Grease must stay inside a gear room on a robot's wrist, and splashes outside. The room has a milled oval rim and a flat steel cover; this part seals between them.

- Rim: two half circles of radius 198 with centres 344 mm apart, 19 mm wide all round.
- Screws: 28 M6 through the rim, 10 mm in from its outer edge, at most 69 mm apart.
- The gap left when the screws are tight is 0.8 mm.
- Contact with mineral grease; the cover comes off for service.
- 40 a year, plus spares.

The joint is flat and the screws are close together, so a sheet gasket does the job. Nitrile rubber withstands mineral grease.

The sheet is 1 mm thick and is squeezed to 0.8 mm, a fifth of its thickness. That takes up small errors of the milled rim and the plate.

It covers the full 19 mm of the rim. The screw holes are ⌀6.6, which leaves 6.7 mm of rubber outside each hole and 5.7 mm inside, so both grease and water meet an unbroken band before they reach a screw. Laser cutting needs no die, which suits this small number, and makes outline and holes in one pass.

CAD program (OpenSCAD, mm):

```openscad
// Oval gasket.

$fn = 96;

MODULE = 4;
CROSS_TEETH = 86;
CROSS_SPAN = MODULE * CROSS_TEETH;
OVAL_RADIUS = 198;
OVAL_RIM = 19;
GASKET_T = 1;
BOLT_RADIUS = 188;
BOLT_CLEARANCE = 6.6;  // M6

function polar(radius, angle) = [radius * cos(angle), radius * sin(angle)];

OVAL_BOLTS = [
    for (a = [-90 : 20 : 90]) polar(BOLT_RADIUS, a) + [CROSS_SPAN / 2, 0],
    for (a = [90 : 20 : 270]) polar(BOLT_RADIUS, a) - [CROSS_SPAN / 2, 0],
    for (k = [1 : 4], y = [-BOLT_RADIUS, BOLT_RADIUS]) [CROSS_SPAN / 2 - CROSS_SPAN * k / 5, y]
];

module oval(radius) {
    hull()
        for (x = [-CROSS_SPAN / 2, CROSS_SPAN / 2])
            translate([x, 0])
                circle(r = radius, $fn = 360);
}

linear_extrude(height = GASKET_T)
    difference() {
        oval(OVAL_RADIUS);
        oval(OVAL_RADIUS - OVAL_RIM);
        for (spot = OVAL_BOLTS)
            translate(spot)
                circle(d = BOLT_CLEARANCE);
    }
```
